- Job: the hip-end cross member of a bed-top leg exerciser's base. It also houses the axle on which both leg links turn.
- Datum: the axle's axis and the machine's middle plane.
- Axle: 17.94 mm steel, in two flanged plastic bushes with 18 mm bore, 20 mm seat and 16 mm in the housing. The flanges are 26 mm across and 1 mm thick, with their outer faces at ±108 mm.
- Base tubes: two, 25 mm across, aluminium 6061, square to the axis at ±84 mm. Their ends are notched to 25.2 mm and joined to this part for good.
- A sensor in one base tube reads a magnet in the axle at 84 mm, through this part's wall.
- Load: 900 N along the bed and 300 N down, shared by both bushes.
- 1,500 a year.

The sensor needs a non-magnetic wall and the base tubes are 6061, so this is a 6061 tube too, welded to them. It is 25 mm across to match their notches, and 214 mm long, which puts the bush flanges at ±108 mm.

The 3 mm wall leaves a 19 mm bore, 0.53 mm clear of the axle all round. Each end is faced and bored on a lathe for a 20 mm seat, 18 mm deep, with a 0.5 mm lead-in for pressing the bush. The wall there is still 2.5 mm.

Each bush takes √(900² + 300²) / 2 = 475 N. The bending at the base tube's edge is at most 475 × 10.5 = 5 N·m, or 5.5 MPa in the bored section.

The base tubes are welded partly over the seats, and the heat pulls those out of round. The lathe therefore leaves them at 19.7 mm, and they are reamed to 20 mm after welding; at full size before it, they would leave the reamer nothing to cut where they had spread.

The part in FreeCAD (millimetres):

```python
"""Cross tube."""

import FreeCAD as App
import Part
from FreeCAD import Vector

SIDES = (-1, 1)
TUBE_D = 25
CROSS_HALF, CROSS_WALL = 107, 3
HIP_BUSH = (18, 20, 17, 26)  # bore, seat, length, flange


def hole(shape, point, normal, d, depth):
    """A hole that goes down from the place."""
    return shape.cut(Part.makeCylinder(d / 2, depth, point, -normal))


def countersunk(shape, point, normal, d, head, depth):
    shape = hole(shape, point, normal, d, depth)
    return shape.cut(Part.makeCone(head / 2, d / 2, (head - d) / 2, point, -normal))


bottom = Vector(0, 0, -CROSS_HALF)
cross = Part.makeCylinder(TUBE_D / 2, 2 * CROSS_HALF, bottom)
cross = cross.cut(Part.makeCylinder(TUBE_D / 2 - CROSS_WALL, 2 * CROSS_HALF, bottom))
for side in SIDES:
    cross = countersunk(cross, Vector(0, 0, side * CROSS_HALF), Vector(0, 0, side), HIP_BUSH[1], HIP_BUSH[1] + 1, HIP_BUSH[2] + 1)

result = cross.removeSplitter()
Part.show(result)
```
